The open lower end of a small oval air cylinder has to be shut at up to 8 bar, while a 4.96 mm rod slides through its centre and the piston above uses the part as its lower stop, 2.9 mm over the joint face. The cylinder's mouth is 17.5 x 15.5 mm and 3.3 deep, with opening air entering through its side wall at a height of 2.8; the seals are O-rings of 5 x 1.5 for the rod and 15 x 1 for the mouth. Below lies a flat steel housing with two pockets 5.4 x 3.4 and 4.3 deep, corners R1, centred 7.2 in front of and behind the rod, and a bush 8 mm across lies under the rod seal, its top 0.1 below the joint; the cylinder is lifted off for service, and 6,000 are made a year.

Air pushes this part down onto the housing, so it only has to be kept in place, not bolted. Two ears, 5 x 3 x 1.2 mm, hang in the pockets and reach under the cylinder block. They lie 0.05 mm low there, so that the block seats on the housing and not on them. Their R1.2 corners clear the pockets' R1.

I mill it from 6061 bar, the oval side in one set-up and the ears in the other. The rim is 2.4 mm high and a 9 mm boss rises to 2.9. The piston lands on the boss, and the 0.5 mm gap over the rim lets the opening air under it.

The outer groove squeezes its 1 mm ring by 20 per cent. The rod seal lies in a recess open from below, squeezed by 15 per cent and kept in by the bush. The rod's hole is 5.2 mm, so the rod runs clear of it.

CAD program (FreeCAD, mm):

```python
"""Bore closure."""

import FreeCAD as App
import Part
from FreeCAD import Vector

STROKE = 4                      # the piston's working travel
OVERTRAVEL = 0.2                # takes up the play in what the rod drives
PISTON_STROKE = STROKE + OVERTRAVEL
BORE_L = 17
BORE_W = 15
BORE_DEPTH = 12.1
MOUTH_STEP = 0.25               # the opening air enters a wider mouth, so the piston seal passes its holes without touching
ROD_D = 5
RUNNING_PLAY = 0.04
PISTON_H = 5
LAND = 0.6
ROD_GLAND = 1.28
SEAL_GROOVE_W = 1.8
CLOSURE_H = BORE_DEPTH - PISTON_STROKE - PISTON_H
CLOSURE_RIM = 2.4               # the air enters over it; the piston lands on the boss in the middle
CLOSURE_BOSS_D = 9
CLOSURE_PLAY = 0.06
CLOSURE_HOLE_D = 5.2
STATIC_GLAND = 0.8
STATIC_GROOVE_W = 1.3
STATIC_Z = LAND + STATIC_GROOVE_W / 2
EAR_W = 5                       # two ears hang in pockets of the housing and reach under the block
EAR_YS = (5.7, 8.7)
EAR_H = 1.2
EAR_R = 1.2                     # on all four corners, clear of the pocket's round ones
EAR_DROP = 0.05                 # the block seats on the housing, and the air holds the closure down
SMALL_EDGE = 0.15


def hole(*steps, lead=0.0):
    """The room of a stepped hole that goes down from z = 0; each step is (diameter, depth)."""
    outline, top = [(0, 0), (steps[0][0] / 2 + lead, 0)], lead
    for d, depth in steps:
        outline += [(d / 2, -top), (d / 2, -depth)] if top else [(d / 2, -depth)]
        top = depth
    outline += [(0, -top), (0, 0)]
    profile = Part.Face(Part.makePolygon([Vector(x, 0, z) for x, z in outline]))
    return profile.revolve(Vector(0, 0, 0), Vector(0, 0, 1), 360)


def oval(inset=0.0, z=0.0):
    """The bore's outline, drawn in by inset all round."""
    r = BORE_W / 2 - inset
    c = (BORE_L - BORE_W) / 2
    return Part.Face(Part.Wire([
        Part.LineSegment(Vector(-c, -r, z), Vector(c, -r, z)).toShape(),
        Part.Arc(Vector(c, -r, z), Vector(c + r, 0, z), Vector(c, r, z)).toShape(),
        Part.LineSegment(Vector(c, r, z), Vector(-c, r, z)).toShape(),
        Part.Arc(Vector(-c, r, z), Vector(-c - r, 0, z), Vector(-c, -r, z)).toShape(),
    ]))


def oval_ring(z, height, outer, inner):
    """The room between two ovals, from z up."""
    up = Vector(0, 0, height)
    return oval(outer, z).extrude(up).cut(oval(inner, z).extrude(up))


def oval_groove(z, width, depth):
    return oval_ring(z - width / 2, width, -1, depth)


closure = oval(CLOSURE_PLAY / 2 - MOUTH_STEP).extrude(Vector(0, 0, CLOSURE_RIM))
rim_edges = [e for e in closure.Edges if abs(e.CenterOfMass.z - CLOSURE_RIM) < 1e-4]
closure = closure.makeChamfer(SMALL_EDGE, rim_edges)
closure = closure.cut(oval_groove(STATIC_Z, STATIC_GROOVE_W, STATIC_GLAND - MOUTH_STEP))
boss = Part.makeCylinder(CLOSURE_BOSS_D / 2, CLOSURE_H)

# ears, a little lower where they pass under the block
under_block = oval_ring(-EAR_DROP, EAR_DROP, -2, CLOSURE_PLAY / 2 - MOUTH_STEP)
ears = []
for y in (EAR_YS[0], -EAR_YS[1]):
    ear = Part.makeBox(EAR_W, EAR_YS[1] - EAR_YS[0], EAR_H, Vector(-EAR_W / 2, y, -EAR_H))
    corners = [e for e in ear.Edges if e.BoundBox.ZLength > EAR_H / 2]
    ears.append(ear.makeFillet(EAR_R, corners).cut(under_block))

closure = closure.multiFuse([boss] + ears).removeSplitter()
rod_hole = hole((ROD_D - RUNNING_PLAY + 2 * ROD_GLAND, SEAL_GROOVE_W), (CLOSURE_HOLE_D, CLOSURE_H), lead=SMALL_EDGE)
closure = closure.cut(rod_hole.rotated(Vector(0, 0, 0), Vector(1, 0, 0), 180))

result = closure.removeSplitter()
Part.show(result)
```
